Under each side arm of a spraying drone hangs a bar with two nozzles. One part must both carry that bar and bring it its liquid. Heights are from the arm tube's axis, downward negative.

- Top: a moulded clamp with a 14 mm socket, from -4 to -34 mm.
- Supply: a hose barb with a 5.9 mm spigot enters from the side at -46 mm.
- Bottom: the bar's stainless steel socket, 14.1 mm bore, with its floor at -214 mm. Joints on the wet side must be permanent.
- Liquid: 2.5 L/min of farm chemicals at 4.8 bar.
- Bar and nozzles weigh under 0.2 kg; landings reach 3 g.
- 1,600 a year.

One tube can be both bracket and pipe. Loads are small: 0.2 kg at 3 g is 6 N, and 4.8 bar stresses a 1 mm wall by only about 3 MPa. What counts is welding and corrosion, so I take 14 x 1 mm tube in stainless steel 304. It welds to the bar's socket, and a much thinner wall would burn through easily.

The 12 mm bore passes 2.5 L/min at under 0.4 m/s, with hardly any pressure loss.

The tube is sawn 210 mm long, from -4 to -214 mm, so that it fills the clamp's socket and stands on the floor of the lower one. A single 6 mm hole at -46 mm, drilled in a jig, locates the barb for welding. Its edge lies 9 mm below the clamp, clear of the plastic. The open top is closed by a welded cup plug.

The model, in CadQuery:

```python
"""Stem."""

import cadquery as cq

BAR_DROP = 237
STEM_D, STEM_WALL, STEM_TOP = 14, 1, -4
BARB_Z = -46
BARB_HOLE = 6
BAR_D = 14
SOCKET_H = 32
SOCKET_DEPTH = 16

STEM_END = BAR_D / 2 + SOCKET_H - SOCKET_DEPTH - BAR_DROP

stem = (
    cq.Workplane("XY", origin=(0, 0, STEM_END))
    .circle(STEM_D / 2)
    .circle(STEM_D / 2 - STEM_WALL)
    .extrude(STEM_TOP - STEM_END)
)
barb_hole = cq.Workplane("YZ", origin=(0, 0, BARB_Z)).circle(BARB_HOLE / 2).extrude(-STEM_D)

result = stem.cut(barb_hole)
```
